This insulating block moves with the shaft of a headlight switch, in two 4 mm steps, and carries a brass bridge past four sprung contacts that must also hold it in each position. From its inner end as datum, the 4 mm shaft has a 6.5 mm collar whose outer face is at 6.3 mm and a clip at 17 mm, and turns freely inside it with up to 100 N of thrust; a 9 mm journal, which turns but does not slide, enters the inner end by 4.8 mm when the switch is off. The contacts stand 90 degrees apart, with noses 7 mm wide and 1.5 mm in radius that press with about 5 N and rest at 15.4 mm when off, while the 0.5 mm bridge, a 3.6 mm band from 1.2 mm with 8 mm wide tongues on three sides, which one contact meets only at the second step and its two neighbours at both steps, must lie flush; 150,000 are needed yearly, greased, near hot contacts.

Hot contacts press on this block all night, so it is phenolic, which does not soften. It is transfer moulded. The mould parts across two corners, so no flash lies on the contact tracks.

The block is 13 mm square and 16.9 mm long. Each face has seats at 7.4, 11.4 and 15.4 mm, with 26 degree flanks and a depth of 0.98 mm. The crests are pointed, so a nose has no flat to rest on between positions. All four faces have the seats, which balances the side forces and keeps the block from turning with the shaft.

A groove 0.5 mm deep takes the bridge's band and its thrust, and beds take the tongues flush. Under the groove about 1.25 mm of wall remains round the journal's 9.4 mm recess.

The bore is 4.2 mm. Between collar and clip there are 10.5 mm of material in a 10.7 mm space, so the shaft turns freely. A tapered inner end spreads the contacts at assembly.

The model, in FreeCAD:

```python
"""Slider. All four faces have the three seats, in which the fingers hold the switch; the bridge lies flush in three of them."""

import FreeCAD as App
import Part
from FreeCAD import Vector
from math import cos, radians, sin, tan

FINE_DRAFT = 0.5
FOOT_Z = -4
PLAY = 0.2  # round moulded and stamped pieces
CAN_H = 24.5
CAN_T = 0.6
LIP_T = 0.6
SEAL_T = 1
SHAFT_D = 4
SHAFT_COLLAR_Z, SHAFT_COLLAR_D, SHAFT_COLLAR_T = 1.1, 6.5, 1.2
CLIP_T = 0.6
STEP = 4  # off to parking, and parking to headlamps
OVERTRAVEL = 0.7  # from the last seat to the outer stop, so that the fingers always reach that seat
STROKE = 2 * STEP + OVERTRAVEL
CLIP_Z = CAN_H - CAN_T - LIP_T - STROKE - SEAL_T - CLIP_T
SLIDER_W, SLIDER_CORNER, SLIDER_L = 13, 2, CLIP_Z - FOOT_Z - PLAY / 2
SEAT_HEAD = 7.4  # along the slider
FLANK = 26  # each seat is a V, whose flanks run up to pointed crests half a step away
SEAT_DEPTH = STEP / 2 * tan(radians(FLANK))
BRIDGE_T = 0.5
BRIDGE_BEND = 0.4
BRIDGE_Z = 1.2
BAND_W = 3.6
TONGUES = {0: 1, 90: 2, -90: 2}  # the seats that the bridge lines on each face of the slider, from the headlamp contact's face round
JOURNAL_D = 9


def run(start, *legs):
    """Corners of a line of legs, each a length and a heading."""
    corners = [start]
    for length, heading in legs:
        x, z = corners[-1]
        corners.append((x + length * cos(radians(heading)), z + length * sin(radians(heading))))
    return corners


def track(seats, sunk):
    """A face of the slider from the bridge's band through so many seats to the next crest, at a depth under the surface."""
    r, drop, start = SLIDER_W / 2, sunk / cos(radians(FLANK)), SEAT_HEAD - STEP / 2
    waves = [(r - drop - SEAT_DEPTH * (n % 2), start + n * STEP / 2) for n in range(1, 2 * seats + 1)]
    return [(r - sunk, BRIDGE_Z), (r - sunk, start - sunk * tan(radians(FLANK / 2))), *waves]


def rounded_square(width, corner, z):
    """Square wire with rounded corners."""
    c = width / 2 - corner
    bends = [
        Part.makeCircle(corner, Vector(x, y, z), Vector(0, 0, 1), 90 * n, 90 * n + 90)
        for n, (x, y) in enumerate([(c, c), (-c, c), (-c, -c), (c, -c)])
    ]
    edges = []
    for n, bend in enumerate(bends):
        last = bends[n - 1]
        edges += [Part.makeLine(last.valueAt(last.LastParameter), bend.valueAt(bend.FirstParameter)), bend]
    return Part.Wire(edges)


BAND, BAND_BEND = SLIDER_W - BRIDGE_T, SLIDER_CORNER - BRIDGE_T

collar = SHAFT_COLLAR_Z - FOOT_Z
sections = [
    rounded_square(2 * r, SLIDER_CORNER, z)
    for r, z in [(SLIDER_W / 2 - 0.6, 0), (SLIDER_W / 2, BRIDGE_Z - 2 * PLAY), *track(3, 0)[1:]]  # from a lead-in for the fingers
]
slider = Part.makeLoft(sections, True, True)
slider = slider.cut(Part.makeBox(2 * SLIDER_W, 2 * SLIDER_W, STEP, Vector(-SLIDER_W, -SLIDER_W, SLIDER_L)))

# groove for the bridge's band
groove_z, groove_w = BRIDGE_Z - PLAY / 2, BAND_W + 2 * PLAY
core = Part.Face(rounded_square(BAND - BRIDGE_T, BAND_BEND, groove_z)).extrude(Vector(0, 0, groove_w))
slider = slider.cut(Part.makeCylinder(SLIDER_W, groove_w, Vector(0, 0, groove_z)).cut(core))

for angle, seats in TONGUES.items():  # beds for its tongues
    *bed, crest = track(seats, BRIDGE_T)
    end = run(crest, (1.5 * PLAY, 90))[1]
    outline = [*bed, crest, end, (SLIDER_W, end[1]), (SLIDER_W, BRIDGE_Z), bed[0]]
    profile = Part.makePolygon([Vector(x, -SLIDER_W, z) for x, z in outline])
    cut = Part.Face(profile).extrude(Vector(0, 2 * SLIDER_W, 0))
    bends = [
        min(cut.Edges, key=lambda edge: edge.CenterOfMass.distanceToPoint(Vector(x, 0, z)))
        for x, z in bed[1::2]
    ]
    cut = cut.makeFillet(BRIDGE_BEND, bends)
    slider = slider.cut(cut.rotated(Vector(0, 0, 0), Vector(0, 0, 1), angle))

shaft_r = (SHAFT_D + PLAY) / 2
slider = slider.cut(Part.makeCone(shaft_r + SLIDER_L * tan(radians(FINE_DRAFT)), shaft_r, SLIDER_L))
slider = slider.cut(Part.makeCylinder((SHAFT_COLLAR_D + 2 * PLAY) / 2, collar + SHAFT_COLLAR_T + PLAY / 2))
# room for the rotor's journal
journal_r = JOURNAL_D / 2 + PLAY
slider = slider.cut(Part.makeCone(journal_r + collar * tan(radians(FINE_DRAFT)), journal_r, collar))

result = slider.removeSplitter()
Part.show(result)
```
